A spring in a prosthetic knee pushes up through a small strut that swings a little at every step, 600 struts a year. From its upper pin, y to the rear and z up, the lower pin is at y 7, z -62; both pins are 4 mm thick and sit in forks 4.5 mm wide, the upper fork's floor lies 4.3 mm behind its pin, the lower one's 4.2 mm below its pin, and a round hub of 8.5 mm radius stands close behind the upper end, centred at y 13, z -5. These places are for a straight leg. At every step the upper fork turns nearly 60° on its pin as the knee bends. When the knee gives under the heel, the hub comes closer to the strut: at worst, from the upper pin, its centre is at y 12.1, z -6.8 and the lower pin at y 10.9, z -61.4. The push is at most about 155 N, no grease will be given, and sweat and dust get in.

At 155 N strength hardly matters; the forks, the hub and dry running shape this strut. I mill it from 7075-T6 plate, 4.2 mm thick, so it has 0.15 mm a side in the forks.

Each eye takes a bought composite bush, 4 x 5.5 x 4, which runs dry on its pin. The eyes are 7.4 mm across. That leaves about 1 mm of wall round the bush and 0.5 mm or more to either fork's floor.

The shank is 4.6 mm wide, narrowing to 4.4 mm just below the upper eye. There 155 N on 18.5 mm² gives 8 N/mm², and bending adds 15, because the shank runs 1.3 mm in front of the line between the pins. The sum, about 23 N/mm², is still little for 7075-T6. Below the upper eye it runs along the eye's front side, not its middle, so it passes the hub; lower down it comes back to the centre line. The outline is all arcs and straights that one cutter follows, and black anodising covers it against sweat.

CAD program (CadQuery, mm):

```python
"""Central link."""

import math
import cadquery as cq

E = (-7, 129)                             # upper pin (y, z); the part is drawn from here
F = (0, 67)                               # lower pin (y, z)
SMALL_LEAD = 0.3
PIN_BUSH = 5.5
CENTRAL_HALF, CENTRAL_EYE_R, CENTRAL_SHANK = 2.1, 3.7, 4.6


def rel(point, origin):
    return point[0] - origin[0], point[1] - origin[1]


def polar(origin, angle, along, across=0):
    """The point so far along the direction of angle, and so far to its left."""
    c, s = math.cos(math.radians(angle)), math.sin(math.radians(angle))
    return origin[0] + along * c - across * s, origin[1] + along * s + across * c


def bearing_of(start, end):
    return math.degrees(math.atan2(end[1] - start[1], end[0] - start[0]))


def tangent(first, second):
    """Direction of the line that leaves one circle (u, v, r) for the next, anticlockwise round the outline."""
    return bearing_of(first, second) + math.degrees(math.asin((first[2] - second[2]) / math.dist(first[:2], second[:2])))


def belt(*circles):
    """Outline drawn anticlockwise round circles (u, v, r): r < 0 for a hollow."""
    ways = [tangent(a, b) for a, b in zip(circles, circles[1:] + circles[:1])]
    outline = cq.Workplane("YZ").moveTo(*polar(circles[0], ways[-1], 0, -circles[0][2]))
    for k, circle in enumerate(circles):
        come, go, after, r = ways[k - 1], ways[k], circles[(k + 1) % len(circles)], circle[2]
        sweep = (go - come) % 360 if r > 0 else -((come - go) % 360)
        outline = (
            outline
            .threePointArc(polar(circle, come + sweep / 2, 0, -r), polar(circle, go, 0, -r))
            .lineTo(*polar(after, go, 0, -after[2]))
        )
    return outline.close()


def central_link_outline():
    """From E; under its upper eye the shank is set forward, past the round hub behind it."""
    way, length, r, half = bearing_of(E, F), math.dist(E, F), CENTRAL_EYE_R, CENTRAL_SHANK / 2
    return belt(
        (0, 0, r),
        (*polar((0, 0), way, length - 8, -half - 6), -6),
        (*rel(F, E), r),
        (*polar((0, 0), way, length - 8, half + 6), -6),
        (*polar((0, 0), way, 8, CENTRAL_SHANK - r + 6), -6),
    )


def make_central_link():
    link = central_link_outline().extrude(CENTRAL_HALF, both=True)
    y, z = rel(F, E)
    for face, side in ((">X", 1), ("<X", -1)):
        link = (
            link.faces(face).workplane(origin=(0, 0, 0))
            .pushPoints([(0, 0), (side * y, z)])
            .cskHole(PIN_BUSH, PIN_BUSH + 2 * SMALL_LEAD, 90, depth=CENTRAL_HALF, clean=False)
        )
    return link


result = make_central_link()
```
